- Lower end of a toy car's spring strut: it joins the axle, the spring and the strut's rod. Four a car, 400,000 a year, in the season's colour.
- Datum: the centre of the ball on the axle; z runs up the strut.
- The ball is 6.6 mm across and 5 mm wide, on a screw across the strut. On one side is a 7.4 mm post, on the other a 7.8 mm washer. The ball comes in from the washer's side, already on its screw. The strut rocks 10 degrees on it.
- Spring: 10 mm outside, 0.7 mm wire, lower end at z 10.3, pushing 2 to 5 N.
- Steel rod, 2.5 mm, knurled, its end at z 9 and chamfered 0.3 mm. It must not pull out.
- The strut's upper half comes down to z 19.
- With the car leaned on, the rod pushes down with 47 N.

The 47 N passes from rod to ball, so rod, neck and eye lie on one line. The neck is about 4 mm thick at the eye, which gives under 4 MPa.

The eye is 10.2 mm across and 3.7 mm wide, narrower than the 5 mm ball, and its faces fall away toward the rim so that it can rock 10 degrees. Its bore is open on the washer's side to let the ball in and closes to a round seat on the other. Ball and post then hold the eye between them, with no snap.

An 11 mm flange at z 10.3 seats the spring. Above it an 8 mm guide, tapered at the top, centres the coils. It ends at z 15.7, 3.3 mm below the strut's upper half when that is fully down.

The rod's hole is 2.46 mm wide and 6.7 mm deep. The rod is pressed to its floor, so that the push need not rest on the knurl alone. The rod's chamfer leaves a 1.9 mm flat, so the core hole in the neck below it is only 1.0 mm wide: 2.05 mm² of floor bears, and 47 N makes 23 MPa there, while ABS yields at about 40 MPa. A 1.6 mm core hole would leave 0.82 mm², at 57 MPa.

It is moulded in coloured ABS and parted through the eye, with one side pin for the rod's hole.

The model, in FreeCAD:

```python
"""Strut foot."""

import math
import FreeCAD as App
import Part
from FreeCAD import Vector

LEAD_IN = 0.3
EYE_BORE = 6.8
EYE_D = 10.2
EYE_W = 3.7
SEAT_D = 11.0
SEAT_LOW = 10.3
GUIDE_D = 8.0
ROD_D = 2.5
ROD_LOW = 9.0
FOOT_TOP, ROD_GRIP = 15.7, 0.04      # the rod's knurl is pressed down to the floor of its hole


def outline(corners):
    """A face in XZ through corners (x, z) or (x, z, radius)."""
    points = [Vector(c[0], 0, c[1]) for c in corners]
    starts, ends, arcs = [], [], []
    for i, c in enumerate(corners):
        p = points[i]
        start = end = p
        arc = None
        if len(c) > 2 and c[2] > 0:
            before = (points[i - 1] - p).normalize()
            after = (points[(i + 1) % len(points)] - p).normalize()
            half = before.getAngle(after) / 2
            start = p + before * (c[2] / math.tan(half))
            end = p + after * (c[2] / math.tan(half))
            middle = p + (before + after).normalize() * (c[2] / math.sin(half) - c[2])
            arc = Part.Arc(start, middle, end).toShape()
        starts.append(start)
        ends.append(end)
        arcs.append(arc)
    edges = []
    for i in range(len(points)):
        if arcs[i]:
            edges.append(arcs[i])
        edges.append(Part.LineSegment(ends[i], starts[(i + 1) % len(points)]).toShape())
    return Part.Face(Part.Wire(edges))


def turned(profile):
    """A profile (r, z) revolved about z."""
    return outline(profile).revolve(Vector(0, 0, 0), Vector(0, 0, 1), 360)


def core_pin(d, tip, mouth, outside):
    """What cores a hole along z from its tip to its mouth, with the lead-in there, and runs on outside."""
    r, way = d / 2, math.copysign(1, mouth - tip)
    return turned([(0, tip), (r, tip), (r, mouth - way * LEAD_IN), (r + LEAD_IN, mouth), (r + LEAD_IN, mouth + way * outside), (0, mouth + way * outside)])


def eye():
    """An eye about x; its faces fall away so that it can rock on its ball."""
    r, w, seat = EYE_D / 2, EYE_W / 2, EYE_BORE / 2 - 0.2
    ring = turned([(0, -w), (seat, -w), (r - 0.05, 0.6 - w, 0.6), (r, 0), (r - 0.05, w - 0.6, 0.6), (seat, w), (0, w)])
    return ring.rotated(Vector(0, 0, 0), Vector(0, 1, 0), 90)


def eye_bore():
    """Open toward +x, where the ball comes in on its screw; the eye then lies between the ball's seat and the post."""
    r, mouth = EYE_BORE / 2, EYE_W / 2 - 0.5
    angle = math.asin(mouth / r)
    top = Vector(0, r, 0)
    middle = Vector(-r * math.sin(angle / 2), r * math.cos(angle / 2), 0)
    end = Vector(-mouth, r * math.cos(angle), 0)
    seat = Part.Arc(top, middle, end).toShape()
    rest = Part.makePolygon([end, Vector(-EYE_W, end.y + 0.4, 0), Vector(-EYE_W, 0, 0), Vector(EYE_W, 0, 0), Vector(EYE_W, r + 0.1, 0), top])
    section = Part.Face(Part.Wire([seat] + rest.Edges))
    return section.revolve(Vector(0, 0, 0), Vector(1, 0, 0), 360)


def foot_core(outside=1.0):
    """The rod's hole; its narrow end cores the foot's neck."""
    neck = Part.makeCylinder(0.5, 3.2, Vector(0, 0, ROD_LOW - 2.2))      # narrow, so that the rod's chamfered end has a floor to stand on
    return core_pin(ROD_D - ROD_GRIP, ROD_LOW, FOOT_TOP, outside).fuse(neck)


foot = turned([(0, 4), (1.5, 4), (2.6, 6), (2.7, SEAT_LOW - 2), (SEAT_D / 2, SEAT_LOW - 1.7), (SEAT_D / 2, SEAT_LOW - 0.05), (GUIDE_D / 2, SEAT_LOW + 0.02),
               (GUIDE_D / 2, SEAT_LOW + 4.6), (GUIDE_D / 2 - 0.6, FOOT_TOP), (0, FOOT_TOP)])
foot = foot.fuse(eye()).removeSplitter()
foot = foot.cut(eye_bore()).cut(foot_core()).removeSplitter()

result = foot
Part.show(result)
```
